The camera of a survey drone makes 6 W of heat in a closed metal housing, and its top should shed more of it. Datum: middle of the four threads in the housing's flat top, 0.5 nearer the lens than the flat's own middle; x toward the lens, y across, in mm.
- The flat is 33 long and 34 wide.
- Four M2 threads in it at x = ±11.5, y = ±13, for pan-head screws with heads 4 wide.
- No more than 3 may stand above the flat, or it comes too near the gimbal.
- The camera is balanced on its axes, so added mass up here must be small.
- Sun, rain and handling.
- 2,000 a year.

With 3 mm of height, only low ribs are possible. I put seven on a 1 mm base, each 1.4 mm wide and 1.2 high, at a pitch of 3. On a plate of 31 x 33 mm their flanks add 7 x 2 x 1.2 x 31 = 520 mm² to 1,023, half as much surface again, for a height of 2.2 mm and a few grams.

That surface counts only in the moving air of flight: in still air the 1.6 mm grooves hold their air, and the ribs gain little. The heat must also get into the plate. Where moving air takes 50 W/m²K, the ribs bring the top from 1 / (50 x 0.001023) = 19.6 K/W down to 1 / (50 x 0.001543) = 13.0, a gain of 6.6. Laid on dry, with 0.1 mm of air under it, the plate adds 0.0001 / (0.026 x 0.001023) = 3.8 K/W and loses over half of that. So it must go on with a thin film of thermal paste over the whole flat.

All ribs run one way, so the section is constant: an extruded profile in 6063-T6, sawn to length, needs no mould and no milling. The ribs end 9.7 mm from the middle. That leaves a flat margin on each side, where the screw heads, reaching in to 11 mm, sit on the thin base. The four holes are 2.4 mm wide. Black anodising protects the plate and helps it radiate.

The part in build123d (millimetres):

```python
"""Camera fins."""

from build123d import *

FIN_PLATE = (31, 33)
TAP_DRILL = {2: 1.6, 2.5: 2.05, 3: 2.5}
Z = Vector(0, 0, 1)


def outline(points, radius=0.0):
    with BuildSketch() as sketch:
        area = sum(a[0] * b[1] - a[1] * b[0] for a, b in zip(points, [*points[1:], points[0]]))
        Polygon(*(points if area > 0 else points[::-1]), align=None)
        if radius:
            fillet(sketch.vertices(), radius)
    return sketch.sketch


def turned(points, axis=Axis.Z):
    """A solid of revolution from (radius, length) points."""
    with BuildPart() as part:
        revolve(Plane.XZ * outline(points) if axis == Axis.Z else outline([(b, a) for a, b in points]), axis)
    return part.part


def hole(at, along, d, depth, tap=False, blind=False, sink=0, ream=False):
    """A machined hole: its mouth, the way it runs, and whether it is tapped, blind, countersunk or reamed."""
    return dict(at=Vector(at), along=Vector(along), d=d, depth=depth, tap=tap, blind=blind, sink=sink, ream=ream)


def bores(holes):
    """What the drills, taps and countersinks take away."""
    tools = []
    for h in holes:
        r, depth = h["d"] / 2, h["depth"]
        mouth = [(0, -1), (h["sink"] / 2, -1), (h["sink"] / 2, 0), (r, h["sink"] / 2 - r)] if h["sink"] else [(0, -0.5), (r, -0.5)]
        core = TAP_DRILL[h["d"]] / 2 if h["tap"] else r
        foot = [(r, depth), (core, depth), (core, depth + 1.5), (0, depth + 1.5 + 0.6 * core)] if h["blind"] else [(r, depth), (0, depth)]
        tools.append(Plane(h["at"], z_dir=h["along"]) * turned(mouth + foot))
    return tools


FIN_SCREWS = [(dx * 11.5, dy * 13) for dx in (1, -1) for dy in (1, -1)]


def fin_plate_section():
    half, points = FIN_PLATE[1] / 2, []
    for k in range(7):
        y = (3 - k) * 3
        points += [(y + 0.7, 1), (y + 0.7, 2.2), (y - 0.7, 2.2), (y - 0.7, 1)]
    return [(-half, 0), (half, 0), (half, 1), *points, (-half, 1)]


def fin_plate_holes():
    return [hole((x, y, 1), -Z, 2.4, 2) for x, y in FIN_SCREWS]


with BuildPart() as plate:
    extrude(Plane.YZ * outline(fin_plate_section()), FIN_PLATE[0] / 2, both=True)
    add(bores(fin_plate_holes()), mode=Mode.SUBTRACT)

result = plate.part
```
